- Closes the open side of a radial impeller that makes vacuum in a cleaning robot, and forms its inlet.
- Datum: upper face of the fixed duct cover, on the fan's axis. The cover is 2 mm thick, with a 27.3 mm opening.
- Impeller above it: 62 mm across, glass-filled nylon, back plate 8.3 mm up, blade ends 1.9 mm up.
- Nine blades, 1.2 mm thick at their ends. Each follows an arc from 13 mm radius at 0°, through 22 mm at -32°, to 29.6 mm at -56°.
- Speed 20,000 rpm, in damp air. Leakage back to the inlet costs vacuum.
- The joined pair is balanced afterwards.
- 100,000 are needed yearly.

At 20,000 rpm the rim moves at 65 m/s. Treated as a thin ring, it sees about 1,360 x 65² = 5.7 MPa, which glass-filled nylon carries easily. Being the blades' own material, it also welds to them. It is injection-moulded as a 1.5 mm disc, 62 mm across.

Nine curved grooves take the blade ends. The first 0.4 mm is just wider than the blade and locates it. Below that the groove is 0.3 mm narrower than the blade, and this step melts as a shear joint while the parts close by 0.4 mm. The grooves are 0.9 mm deep and leave 0.6 mm of floor.

A short collar round the inlet, about 26.4 mm outside, reaches into the cover's opening with roughly 0.5 mm of clearance. Air leaking back must pass this narrow ring, and nothing rubs.

CAD program (build123d, mm):

```python
"""Impeller shroud. The fan's axis is z; the duct cover's upper face, the datum, is at z = 30.7 (COVER_TOP), and the impeller lies above it."""

import math
from build123d import *

WALL = 2
DUCT_Z = 28.1
GASKET_SQUEEZED = 0.6
COVER_Z = DUCT_Z + GASKET_SQUEEZED
COVER_TOP = COVER_Z + WALL
IMPELLER_R = 31
INLET_R = 12
BLADES = 9
BLADE_T = 1.2
SHROUD_Z, SHROUD_T, BLADE_SUNK = COVER_TOP + 0.8, 1.5, 0.4
WELD_TRAVEL, SHEAR = 0.4, 0.15                          # welded parts are drawn as they stand before the weld, which closes them by this much


def polar(r, degrees):
    return r * math.cos(math.radians(degrees)), r * math.sin(math.radians(degrees))


def outline(corners, grow=0.0, z=0.0):
    """A face at height z from corners (x, y, radius) that run anticlockwise, with every side moved out by grow."""
    points, turns = [Vector(c[0], c[1], z) for c in corners], []
    for k, corner in enumerate(corners):
        a, b = (points[k] - points[k - 1]).normalized(), (points[(k + 1) % len(points)] - points[k]).normalized()
        left, half = math.copysign(1, a.cross(b).Z), math.radians(a.get_angle(b)) / 2
        out = (a - b).normalized() * left
        tip, r = points[k] + out * (grow / math.cos(half)), corner[2] and max(corner[2] + left * grow, 0.3)
        turns.append((tip - a * (r * math.tan(half)), tip - out * (left * r * (1 / math.cos(half) - 1)), tip + b * (r * math.tan(half))))
    edges = []
    for turn, after in zip(turns, turns[1:] + turns[:1]):
        if (turn[0] - turn[2]).length > 1e-6:
            edges.append(Edge.make_three_point_arc(*turn))
        edges.append(Edge.make_line(turn[2], after[0]))
    return Face(Wire(edges))


def profile(*corners):
    """A half section to revolve about z, from corners (r, z) or (r, z, radius) that run anticlockwise."""
    return Plane.XZ * outline([(*c, 0)[:3] for c in corners])


def blade_plan(grow, z):
    """One backward-curved blade."""
    spine = [polar(INLET_R + 1, 0), polar(22, -32), polar(IMPELLER_R - 1.4, -56)]
    with BuildSketch(Plane.XY.offset(z)) as blade:
        SlotArc(Edge.make_three_point_arc(*spine), BLADE_T + 2 * grow)
    return blade.sketch.face()


top = SHROUD_Z + SHROUD_T
with BuildPart() as shroud:
    revolve(profile((INLET_R - 0.2, COVER_Z + 0.2), (INLET_R + 1.1, COVER_Z + 0.2), (INLET_R + 1.2, SHROUD_Z), (IMPELLER_R, SHROUD_Z), (IMPELLER_R, top), (INLET_R - 0.1, top)), Axis.Z)
    with PolarLocations(0, BLADES):     # shear joints: a groove locates each blade on a step, under which it is 0.3 narrower than the blade
        add(Solid.extrude(blade_plan(0.03, top - BLADE_SUNK), (0, 0, 1)), mode=Mode.SUBTRACT)
        add(Solid.extrude(blade_plan(-SHEAR, top - BLADE_SUNK - WELD_TRAVEL - 0.1), (0, 0, 1)), mode=Mode.SUBTRACT)

result = shroud.part
```
